Inside a duct robot, a chain runs along the inner face of each chassis side, close to loose hoses and leads that must be kept off it; 120 covers are needed a year. From the motor sprocket's axis, with x towards the axle, the chain's outside runs round radii of 13.3 mm there and 21.3 mm at the axle, which can be set up to x 97.8 and then lies 0.6 mm off the line of centres, and its connecting clip stands 8.5 mm in from the side's face. A motor plate of 19 mm radius lies 11.5 mm in from that face, with a 12 mm wide ear on a 10 mm leg at x 28.4 close to the line of centres and another at x -26.4, 10.6 mm off that line, and the side offers M3 threads in 9 mm bosses, flush with its face, at x 52 and 127.2.

The cover only has to keep hoses and leads away, so a thin hood is enough. Its outline follows two sprockets and a motor plate, which a powder printer makes in PA12 without tools.

Wall and roof are 1.5 mm thick. The hood is 11.5 mm deep and ends level with the motor plate's near face. Its roof lies 10 mm from the side, 1.5 mm above the chain's clip. The wall is drawn 3 mm off the chain and keeps 2.4 mm with the axle at its furthest setting, which lies 0.6 mm aside.

The hood's roof begins at x 10.3 and leaves a 1 mm gap round plate and ear. The motor plate does not cover all the rest: from x 12.4 the chain stands out past the plate's rim, so a roof begun at x 16 would leave 3.6 mm of it bare, and between plate and side there is an 11.5 mm slot round the sprocket, through which a lead could reach it. The wall therefore runs on round the plate and the second ear without a break, 1 mm clear of their outline, 1.5 mm thick and 11.5 mm deep. Closed like this, the hood slips on over motor and plate, so it goes on before the motor's leads are connected.

Two 9 mm posts stand on the side's bosses, one between the chain's runs and one behind the axle. The screw heads are sunk until 3 mm of plastic is left under them, so nothing sticks out for a lead to catch on.

CAD program (FreeCAD, mm):

```python
"""Chain guard. A hood that stands on two bosses of the side, with a wall that runs on round the motor plate."""

import math
import FreeCAD as App
import Part
from FreeCAD import Vector


def sin(degrees):
    return math.sin(math.radians(degrees))


def cos(degrees):
    return math.cos(math.radians(degrees))


def polar(radius, degrees):
    return radius * cos(degrees), radius * sin(degrees)


CLEAR = {2: 2.4, 3: 3.4, 4: 4.5, 5: 5.5, 6: 6.6}
WHEELBASE = 231
AXLES = (-WHEELBASE / 2, WHEELBASE / 2)
CHAIN_P = 6.35
CHAIN_H = 6
MOTOR_TEETH = 10
AXLE_TEETH = 18
CHAIN_LINKS = (58, 44)  # front, rear


def pitch_radius(teeth):
    return CHAIN_P / 2 / sin(180 / teeth)


def chain_centres(links):
    free = links - (MOTOR_TEETH + AXLE_TEETH) / 2
    return CHAIN_P / 4 * (free + math.sqrt(free**2 - 8 * ((AXLE_TEETH - MOTOR_TEETH) / 2 / math.pi) ** 2))


CENTRES = [chain_centres(links) for links in CHAIN_LINKS]
MOTOR_X = (CENTRES[0] ** 2 - CENTRES[1] ** 2) / (2 * WHEELBASE)
MOTOR_DROP = math.sqrt(CENTRES[1] ** 2 - (AXLES[1] - MOTOR_X) ** 2)  # the sides are one piece turned over, so the motors pass each other
MOTOR_PLATE_R = 19
MOTOR_LEGS = 11.5
MOTOR_EARS = [(-28, 5), (28, 5)]
EAR_BOSS = 10
EAR_BLEND = 7
TENSION = (-1, 3)  # each housing slides away from the motor and tightens its own chain: 1.6 % of the front one, 2.1 % of the rear
GUARD_WALL, GUARD_ROOM, GUARD_GAP = 1.5, 3, 1  # the rear chain runs inboard of the side, under a hood that keeps hoses and leads off it
GUARD_BOSS = 9
GUARD_SEAT = (6.2, 3)
GUARD_L, GUARD_RADII = CENTRES[1] + TENSION[1], [pitch_radius(teeth) + CHAIN_H / 2 + GUARD_ROOM for teeth in (MOTOR_TEETH, AXLE_TEETH)]
GUARD_SCREWS = (52, GUARD_L + GUARD_RADII[1] + GUARD_BOSS / 2 + 0.5)  # from the motor: between the chain's runs, and behind the axle
CHAIN_TURNS = [math.degrees(math.atan2(MOTOR_DROP, x - MOTOR_X)) for x in AXLES]


def motor_plate_outline(grow):
    """The motor plate with its two ears, grown by an even margin."""
    ear_x, ear_y = MOTOR_EARS[1]
    plate_r = MOTOR_PLATE_R + grow
    ear_r = EAR_BOSS / 2 + 1 + grow
    blend_r = EAR_BLEND - grow
    edges = []
    for up in (1, -1):
        # the blend touches the round plate and the straight flank of the ear
        y = ear_y + up * (ear_r + blend_r)
        centre = Vector(math.sqrt((plate_r + blend_r) ** 2 - y**2), y, 0)
        on_plate = centre * (plate_r / centre.Length)
        on_ear = Vector(centre.x, ear_y + up * ear_r, 0)
        inward = (on_plate + on_ear) * 0.5 - centre
        middle = centre + inward * (blend_r / inward.Length)
        for side in (1, -1):
            start, mid, end = [Vector(side * p.x, p.y, 0) for p in (on_plate, middle, on_ear)]
            edges.append(Part.Arc(start, mid, end).toShape())
            edges.append(Part.LineSegment(end, Vector(side * ear_x, end.y, 0)).toShape())
        edges.append(Part.Arc(on_plate, Vector(0, up * plate_r, 0), Vector(-on_plate.x, on_plate.y, 0)).toShape())
    for side in (1, -1):
        edges.append(Part.Arc(
            Vector(side * ear_x, ear_y - ear_r, 0),
            Vector(side * (ear_x + ear_r), ear_y, 0),
            Vector(side * ear_x, ear_y + ear_r, 0),
        ).toShape())
    return Part.Face(Part.Wire(Part.sortEdges(edges)[0]))


def guard_outline(wall):
    """Round both sprockets of the rear chain, with the motor's at the origin."""
    r1, r2 = (r + wall for r in GUARD_RADII)
    turn = 90 + math.degrees(math.asin((r2 - r1) / GUARD_L))
    (x1, y1), (x2, y2) = polar(r1, turn), polar(r2, turn)
    a, b = Vector(x1, -y1, 0), Vector(GUARD_L + x2, -y2, 0)
    c, d = Vector(GUARD_L + x2, y2, 0), Vector(x1, y1, 0)
    return Part.Face(Part.Wire([
        Part.LineSegment(a, b).toShape(),
        Part.Arc(b, Vector(GUARD_L + r2, 0, 0), c).toShape(),
        Part.LineSegment(c, d).toShape(),
        Part.LineSegment(d, a).toShape(),
    ]))


def plate_room(wall):
    """Round the motor plate and both its ears, with the gap that lets the hood slip on over them."""
    return motor_plate_outline(GUARD_GAP + wall).rotated(Vector(0, 0, 0), Vector(0, 0, 1), -CHAIN_TURNS[1])


guard = guard_outline(GUARD_WALL).extrude(Vector(0, 0, -MOTOR_LEGS))
guard = guard.fuse(plate_room(GUARD_WALL).extrude(Vector(0, 0, -MOTOR_LEGS))).removeSplitter()  # closes the slot between plate and side
guard = guard.cut(guard_outline(0).extrude(Vector(0, 0, GUARD_WALL - MOTOR_LEGS)))
guard = guard.cut(plate_room(0).extrude(Vector(0, 0, -MOTOR_LEGS)))
for x in GUARD_SCREWS:
    guard = guard.fuse(Part.makeCylinder(GUARD_BOSS / 2, MOTOR_LEGS, Vector(x, 0, -MOTOR_LEGS)))
guard = guard.removeSplitter()
for x in GUARD_SCREWS:
    guard = guard.cut(Part.makeCylinder(CLEAR[3] / 2, MOTOR_LEGS + 2, Vector(x, 0, -MOTOR_LEGS - 1)))
    guard = guard.cut(Part.makeCylinder(GUARD_SEAT[0] / 2, MOTOR_LEGS - GUARD_SEAT[1], Vector(x, 0, -MOTOR_LEGS)))

result = guard.removeSplitter()
Part.show(result)
```
